Where a drone's cross tube meets its leaning legs, the joint is made by two plates, one on each face of a row of tube clamps. You are designing the plate. Origin: the leg's axis at the height of the cross tube's axis; x points outward, z up. The leg leans 20° from the vertical, its foot outward. Two clamps sit on it, at heights of -8 and 8 mm, and two on the level cross tube, at x -55.8 and -32.8. Every clamp has two M3 bolts, 31 mm apart, square to its tube and centred on it. A 3 g landing brings 5 N m into the joint, shared by both plates. The same plate should serve port and starboard, front and rear. That makes 400 a year.

Eight bolts fix the pattern, and the plate only has to join them. I draw a five-sided outline round the holes, 40 mm high along the cross tube and slanted at the leg, with 2 mm corners. It leaves at least 2.7 mm of material beside every 3.2 mm hole.

A flat plate with plain holes has no front or back. Turned over, it serves the other side of the aircraft, so one part covers all eight places.

Half of 5 N m is 2.5 N m. At the cross-tube bolts nearest the leg, a section 40 mm high and 3 mm thick, less its two holes, takes that at about 4 MPa. Phenolic laminate is ample, weighs half as much as aluminium and is routed from sheet many at a time. The 3 mm thickness is there more for stiffness across the plate than for strength.

The part in OpenSCAD (millimetres):

```openscad
// Tee plate, drawn lying flat: y here is the brief's z, and the thickness runs along z.

$fn = 96;

GEAR_D = 25;
LEAN = 20;
TRACK = 652;
CLAMP_BOLTS = 31;
CLAMP_HOLE = 3.2;
CROSS_Z = 90;
CROSS_CLAMPS = [242, 265];
TEE_CLAMPS = [98, 82];
TEE_T = 3;
TEE_OUTLINE = [[237, 70], [288, 70], [321, 84], [312, 110], [237, 110]];
SIDES = [1, -1];

module flat_plate(outline, radius, thickness, bolts, bolt_d) {
    linear_extrude(height = thickness)
        difference() {
            offset(r = radius)
                offset(delta = -radius)
                    polygon(outline);
            for (p = bolts)
                translate(p)
                    circle(d = bolt_d);
        }
}

function leg_x(z) = TRACK / 2 - (z - GEAR_D / 2) * tan(LEAN);

function leg_clamp_bolts(heights) = [
    for (z = heights, side = SIDES)
        [leg_x(z) + side * CLAMP_BOLTS / 2 * cos(LEAN),
         z + side * CLAMP_BOLTS / 2 * sin(LEAN)]
];

bolts = concat(
    leg_clamp_bolts(TEE_CLAMPS),
    [for (x = CROSS_CLAMPS, side = SIDES) [x, CROSS_Z + side * CLAMP_BOLTS / 2]]
);

translate([-leg_x(CROSS_Z), -CROSS_Z, 0])
    flat_plate(TEE_OUTLINE, 2, TEE_T, bolts, CLAMP_HOLE);
```
